Owners fill the small water tank of a robot mop through a hole in its lid. Design the closure.

- The hole is 16 mm across, in a plastic lid 2 mm thick. The tank below is 37 mm deep.
- A pump draws water out slowly, and air must be able to follow.
- Nothing should drip when a full tank is briefly turned upside down.
- Fingers open and shut it without tools, many times a week.
- Above the lid there are 18 mm of free height while the tank is in the robot. To be filled, the tank slides out level, with its closure on, under an edge 2.5 mm above the lid. The lid is flat for 25 mm round the hole's centre.
- It meets tap water and mild cleaning agents.
- 60,000 a year.

A soft plug needs no thread and no separate seal. Silicone keeps its spring in water for years, so I press-mould the plug from it in one piece.

The body is 16.7 mm across in the 16 mm hole, so it seals by squeeze. It reaches 5 mm down with a tapered end to find the hole, and it is hollow, so the wall gives under finger pressure. A 21 mm rim stops it on the lid, and a tab 7 mm wide reaches out 18.5 mm from the centre for pulling. Rim and tab are 1.4 mm thick, so they pass under the robot's edge with 1.1 mm to spare.

Air enters through a 0.6 mm hole in the middle. Surface tension in such a hole holds 4 x 0.072 / 0.0006 = 480 Pa, or 49 mm of water. That is more than the tank's depth, so plain water doesn't drip upside down. Cleaning agent can halve the surface tension, and a tank stood on end can have more water over the hole; in either case it may weep. I accept that, since a valve would cost another part.

The model, in CadQuery:

```python
"""Tank plug."""

import cadquery as cq

plug = (
    cq.Workplane("XZ")
    .polyline([(0, 1.4), (10.5, 1.4), (10.5, 0), (8.35, 0), (8.35, -4), (7.4, -5), (6.1, -5), (6, 0), (0, 0)])
    .close()
    .revolve(360, (0, 0), (0, 1))
)
plug = plug.union(cq.Workplane("XY").center(12, 0).slot2D(13, 7).extrude(1.4))  # pull tab
plug = plug.cut(cq.Workplane("XY").circle(0.6 / 2).extrude(1.4))  # lets air in as the pump draws; too fine to drip

result = plug
```
